Behind the three keys of a pipette's keypad lie an oval circuit board, 48 x 16 mm, and round it the keypad's silicone flange, 52 x 20 mm, both ending in one flat plane; a part is needed that backs the board against key presses of about 3.3 N and keeps the flange squeezed by 0.3 mm against the housing, so that drips stay out. From the centre of that plane, with the long axis upright, two bosses in the housing take 2.2 mm screws 12.6 mm to each side, 1 mm down and 3.3 mm behind; the screws' axes rise and lean back 28° from the plane. The board's socket needs a space of 6 x 8.4 mm, 18 mm below the centre, and a resistor one of 4 x 2.6 mm, 8 mm below and 4.5 mm to the left, seen from behind. The yearly number is 10,000.

The flange pushes back along its whole rim, but there are only two screws, both near the middle. The clamp must therefore stay flat over 52 mm. I make it a tray in PA6-GF30: an oval floor of 1.5 mm that covers board and flange, with a rim that brings the depth to 6 mm for stiffness.

Two ears, 1.5 mm thick, sit on the bosses. As the screws lie only 28° from the board's plane, the whole tray is drawn square to them: its rim leans by the same 28°, and ears and rim leave the mould together. Two windows in the floor are there for the socket and the resistor. Slides form the screw holes.

The windows lean with the rim, which shifts them down by 1.5 x tan 28° = 0.8 mm through the floor. At the bare sizes they would leave, straight behind the board, only 5.2 mm of the socket's 6 mm and 3.2 mm of the resistor's 4 mm. Each window therefore reaches 0.8 mm further up, which makes them 6.8 x 8.4 mm and 4.8 x 2.6 mm.

The weak point is the squeeze. The 2.4 mm holes give 0.1 mm of play round the screws, which can take almost 0.1 mm from the 0.3 mm, so the clamp is pushed toward the keys while it is screwed down.

The model, in FreeCAD:

```python
"""Keypad clamp. A tray, drawn square to its screws.

It is drawn in its place in the pipette, with Z up and X to the rear: the centre of the plane
in which board and flange end lies at (-28.6, 0, 37.6), and the long axis leans back 12 degrees from upright.
"""

from math import cos, radians, sin
import FreeCAD as App
import Part
from FreeCAD import Vector

CLEAR = 2.4
BOSS = 4.4
BASE_DRAW = 40  # the screws' axes lean back at this angle from upright
DRAW = Vector(sin(radians(BASE_DRAW)), 0, cos(radians(BASE_DRAW)))
KEYS = App.Placement(Vector(-32.7, 0, 38.5), App.Rotation(Vector(0, 1, 0), -90 + 12))
PAD_FLANGE = (26, 10)
PAD_BACK = -3.2
THIN_BOARD = 1
CLAMP_BACK, CLAMP_T, CLAMP_DEPTH, CLAMP_Y = PAD_BACK - THIN_BOARD, 1.5, 6, 12.6  # it backs the key board and squeezes the pad's flange
seat = DRAW.cross(Vector(0, 1, 0))
CLAMP_SEAT = App.Placement(KEYS.multVec(Vector(-1, 0, -7.5)), App.Rotation(Vector(0, 1, 0), seat, DRAW))  # the ears' seat on the bosses, square to the screws
CLAMP_WINDOWS = [(-17.6, 0, 6.8, 8.4), (-7.6, -4.5, 4.8, 2.6)]  # place and size, for the key board's socket and resistor; 0.8 longer at the top, as they lean with the rim

back = KEYS * App.Placement(Vector(0, 0, CLAMP_BACK), App.Rotation())
way = seat / seat.dot(back.Rotation.multVec(Vector(0, 0, 1)))

lofts = []
for start, less, slope in ((0, 0, -0.02), (CLAMP_T, CLAMP_T, 0.02)):
    sections = []
    for depth in (start, CLAMP_DEPTH):
        a, b = [half - less + slope * depth for half in PAD_FLANGE]
        shift = way * -depth
        ellipse = Part.Ellipse(
            back.multVec(Vector(a, 0, 0)) + shift,
            back.multVec(Vector(0, b, 0)) + shift,
            back.Base + shift,
        )
        sections.append(Part.Wire(ellipse.toShape()))
    lofts.append(Part.makeLoft(sections, True))
clamp = lofts[0].cut(lofts[1])

for u, y, length, width in CLAMP_WINDOWS:
    length, width = length - 2 * 0.5, width - 2 * 0.5
    window = Part.makePlane(length, width, Vector(u - length / 2, y - width / 2, 0)).makeOffset2D(0.5)
    window = window.transformed(back.toMatrix())
    clamp = clamp.cut(window.extrude(way * -(CLAMP_T + 0.1)))

inner = PAD_FLANGE[1] - 0.8
sides = Part.makePolygon([
    Vector(CLAMP_Y, BOSS / 2, 0),
    Vector(inner, BOSS / 2, 0),
    Vector(inner, -BOSS / 2, 0),
    Vector(CLAMP_Y, -BOSS / 2, 0),
])
end = Part.Arc(
    Vector(CLAMP_Y, -BOSS / 2, 0),
    Vector(CLAMP_Y + BOSS / 2, 0, 0),
    Vector(CLAMP_Y, BOSS / 2, 0),
).toShape()
ear = Part.Face(Part.Wire(sides.Edges + [end])).extrude(Vector(0, 0, CLAMP_T))
ear = ear.cut(Part.makeCylinder(CLEAR / 2, CLAMP_T + 2, Vector(CLAMP_Y, 0, -1)))
ears = [ear, ear.mirror(Vector(0, 0, 0), Vector(1, 0, 0))]
clamp = clamp.multiFuse([e.transformed(CLAMP_SEAT.toMatrix()) for e in ears])

result = clamp.removeSplitter()
Part.show(result)
```
